Please design the one-way wheel on which a small walking toy's left foot pushes off. It must roll freely ahead and lock against rolling back.

Take the axle as origin, with x outward from the carrying lever's face, y rearward and z up, in mm. The axle is a fixed steel pin of 1.6 diameter; its head leaves 4.8 of length for the wheel. A pawl 1.2 thick works between x 0.15 and 1.35. It pivots at y 4.3, z 4.1, and its tip drops to 2.3 above the axle, just behind it. It can lift clear of a radius of 2.9.

The tyre is soft rubber, 8 outside and 2.9 wide, with a 5.7 bore and a groove 6.3 across and 0.9 wide at its middle. It sits outboard of the pawl.

The floor pushes with up to 1.0 N at the tread. Everything runs dry, with some dust. Yearly need: 200,000.

Ratchet and tyre hub are one piece, so the locking torque passes through no joint but the tyre's grip on the hub. Acetal runs dry on the steel pin, and the piece moulds along its axle without slides.

The ratchet is 1.6 mm wide, a little more than the pawl. Its 12 teeth run from radius 2.3 to 2.9 mm. Each has a radial face toward the pawl and a long slope behind, so forward rolling lifts the pawl and backward rolling meets a square face. The load there is 1.0 x 4/2.6 = 1.5 N on 0.6 x 1.2 mm, or 2.1 MPa. The cost of 12 teeth is up to 2.1 mm of tread travel before the wheel locks.

The hub is 6 mm across and stretches the tyre by 0.3 mm. A ridge 6.6 mm across fills the tyre's groove and stops it from walking off. Against turning, the tyre has only its grip, which must carry 1.0 x 4 = 4 N mm. With rubber of 3 MPa and a friction of 0.5, the stretch (4% on average, over a section of 3.1 mm²) gives about 3.5 N mm. The floor must press with some 1 N for such a push, which adds 1.5 N mm. That holds with little to spare, so try the first tyres for slip. The bore is 1.8 mm, and the 4.5 mm length leaves 0.3 mm of end play.

The part in FreeCAD (millimetres):

```python
"""Left front wheel; x = 0 is its inner face, which stands 0.15 out from the lever's face in mid-play."""

import math
import FreeCAD as App
import Part
from FreeCAD import Vector

PLAY = 0.2
RIVET_D = 1.6
FRONT_HUB_D = 6
TYRE_W = 2.9
TYRE_RIDGE_D, TYRE_RIDGE_W = 6.6, 0.9
RATCHET_TEETH, RATCHET_ROOT, RATCHET_TIP, RATCHET_W = 12, 2.3, 2.9, 1.6
X_AXIS = Vector(1, 0, 0)


def polar(r, degrees):
    return r * math.cos(math.radians(degrees)), r * math.sin(math.radians(degrees))


def bore(start, d, lead):
    """A hole from its mouth at start down to x = 0; lead chamfers the mouth."""
    hole = Part.makeCylinder(d / 2, start, Vector(0, 0, 0), X_AXIS)
    mouth = Part.makeCone(d / 2 - lead, d / 2 + lead, 2 * lead, Vector(start - 2 * lead, 0, 0), X_AXIS)
    return hole.fuse(mouth)


def make_left_front_wheel():
    pitch = 360 / RATCHET_TEETH
    teeth = [polar(r, 90 + k * pitch + ahead) for k in range(RATCHET_TEETH) for r, ahead in ((RATCHET_ROOT, 0), (RATCHET_TIP, 0), (RATCHET_TIP, 5))]
    ring = [Vector(0, y, z) for y, z in teeth]
    ratchet = Part.Face(Part.makePolygon(ring + ring[:1])).extrude(Vector(RATCHET_W, 0, 0))

    end = RATCHET_W + TYRE_W
    middle = RATCHET_W + TYRE_W / 2
    hub_r, hub_edge = FRONT_HUB_D / 2, 0.3
    # the ridge that keeps the tyre in its place
    ridge_r, ridge_edge = TYRE_RIDGE_D / 2, 0.15
    low, high = middle - TYRE_RIDGE_W / 2, middle + TYRE_RIDGE_W / 2
    profile = [Vector(x, r, 0) for x, r in (
        (RATCHET_W, 0),
        (RATCHET_W, hub_r),
        (low, hub_r),
        (low, ridge_r - ridge_edge),
        (low + ridge_edge, ridge_r),
        (high - ridge_edge, ridge_r),
        (high, ridge_r - ridge_edge),
        (high, hub_r),
        (end - hub_edge, hub_r),
        (end, hub_r - hub_edge),
        (end, 0),
    )]
    hub = Part.Face(Part.makePolygon(profile + profile[:1])).revolve(Vector(0, 0, 0), X_AXIS, 360)

    wheel = ratchet.fuse(hub).removeSplitter()
    return wheel.cut(bore(end, RIVET_D + PLAY, lead=0.2)).removeSplitter()


result = make_left_front_wheel()
Part.show(result)
```
